The X motor of a desktop 3D printer sits in a plastic housing that is open underneath. This part closes it and holds the camera and lamp that watch the plate.

In mm from the beam's centre line (x forward, y right, z up): the housing's lower edge is at z −25. Its outline runs from x −62.5 to 30 and y 140.5 to 196, without the corner behind x −9.5 and left of y 147. Posts for 2.2 screws end there at (25.8, 187), (25.8, 163) and (−58.3, 171). The metal carriage has M3 threads, 6.5 deep, at (−6.5, 156) and (−6.5, 186), also at z −25. Under the beam, whose underside is z −13, the housing's left wall is open from the carriage's face at x −10 up to x 18.9.

Camera (10 square, barrel 6.8) and lamp (8 square, barrel 4.8) look left through that opening, centred on z −19.3 at x 1 and 12. A cable bush with a 15 mm neck enters from below at (10, 183). Only the cable's tug loads the part. Yearly need: 300,000.

A flat lid and a small upright wall do both jobs. I mould them as one piece in PC-ABS, like the visible housing.

The floor is 2 mm thick and follows the housing's outline. Two M3 screws tie it to the metal carriage, so the cable's tug goes into metal; three small screws hold the housing down to it. The M3 x 8 screws reach 6 mm into the 6.5 mm threads.

The wall fills the opening under the beam, but for 0.5 mm in front and a 4.5 mm slit behind, beside the carriage. It is 2.2 mm thick and ends 0.3 mm below the beam, so the beam never rests on it. From x −5.5 to 18.4 it backs the whole bodies of camera and lamp, which are glued behind holes of 7 and 5 mm. That leaves 5 mm of wall between the holes.

The bush gets a 15.2 mm hole. Everything pulls straight up and down except the two lens holes, which one slide forms.

The part in FreeCAD (millimetres):

```python
"""Housing floor."""

import math
import FreeCAD as App
import Part
from FreeCAD import Vector

DRAFT = 0.6
COVER_WALL = 2
CLEAR = {2: 2.4, 2.5: 2.9, 3: 3.4, 4: 4.5}
LOOM_NECK = 15
BEAM_W = 20
BEAM_H = 26
SADDLE_Y = (101, 146)
HOUSING_X, HOUSING_Y, HOUSING_Z = (-62.5, 30), (140.5, 196), (-25, 31)
HOUSING_POSTS, FLOOR_SCREWS = [(25.8, 187), (25.8, 163), (-58.3, 171)], [(-6.5, 156), (-6.5, 186)]
ARM_LOOM_AT = (10, 183)
CAMERA_AT, LAMP_AT = (1, -19.3), (12, -19.3)
UP = Vector(0, 0, 1)
RIGHT = Vector(0, 1, 0)


def rect(x0, x1, y0, y1, z):
    """A rectangle between two pairs of edges, at height z."""
    return Part.makePolygon([Vector(x0, y0, z), Vector(x1, y0, z), Vector(x1, y1, z), Vector(x0, y1, z), Vector(x0, y0, z)])


def sketch(outline, z):
    """A polygon whose corners (x, y, radius) are rounded, at height z."""
    corners = [(Vector(x, y, z), r) for x, y, r in outline]
    turns = []
    for k, (corner, r) in enumerate(corners):
        a, b = ((corners[(k + step) % len(corners)][0] - corner).normalize() for step in (-1, 1))
        half = a.getAngle(b) / 2
        turns.append((corner + a * (r / math.tan(half)), corner + (a + b).normalize() * (r / math.sin(half) - r), corner + b * (r / math.tan(half))))
    edges = []
    for (start, middle, end), following in zip(turns, turns[1:] + turns[:1]):
        edges.append(Part.Arc(start, middle, end).toShape())
        edges.append(Part.LineSegment(end, following[0]).toShape())
    return Part.Face(Part.Wire(edges))


BEAM_BACK = -BEAM_W / 2


def housing_plan():
    (back, front), (left, right), step_x, step_y = HOUSING_X, HOUSING_Y, BEAM_BACK + 0.5, SADDLE_Y[1] + 1
    return [(back, step_y, 4), (step_x, step_y, 1), (step_x, left, 4),
            (front, left, 7), (front, right, 4), (back, right, 4)]


# with the wall under the beam that carries camera and lamp
low, wall = HOUSING_Z[0], (HOUSING_Y[0] + 0.2, HOUSING_Y[0] + 2.4)
floor = sketch(housing_plan(), low - COVER_WALL).extrude(UP * COVER_WALL)

top = -BEAM_H / 2 - 0.3
inset = (top - low) * math.tan(math.radians(DRAFT))
carrier = Part.makeLoft([
    rect(-5.5, 18.4, wall[0], wall[1], low),
    rect(-5.5 + inset, 18.4 - inset, wall[0] + inset, wall[1] - inset, top),
], True, True)
floor = floor.fuse(carrier).removeSplitter()

holes = [(x, y, CLEAR[2]) for x, y in HOUSING_POSTS]
holes += [(x, y, CLEAR[3]) for x, y in FLOOR_SCREWS]
holes.append((*ARM_LOOM_AT, LOOM_NECK + 0.2))
tools = [Part.makeCylinder(d / 2, COVER_WALL + 2, Vector(x, y, low - COVER_WALL - 1), UP) for x, y, d in holes]
for (x, z), d in ((CAMERA_AT, 7), (LAMP_AT, 5)):
    tools.append(Part.makeCylinder(d / 2, wall[1] - wall[0] + 2, Vector(x, wall[0] - 1, z), RIGHT))

result = floor.cut(tools)
Part.show(result)
```
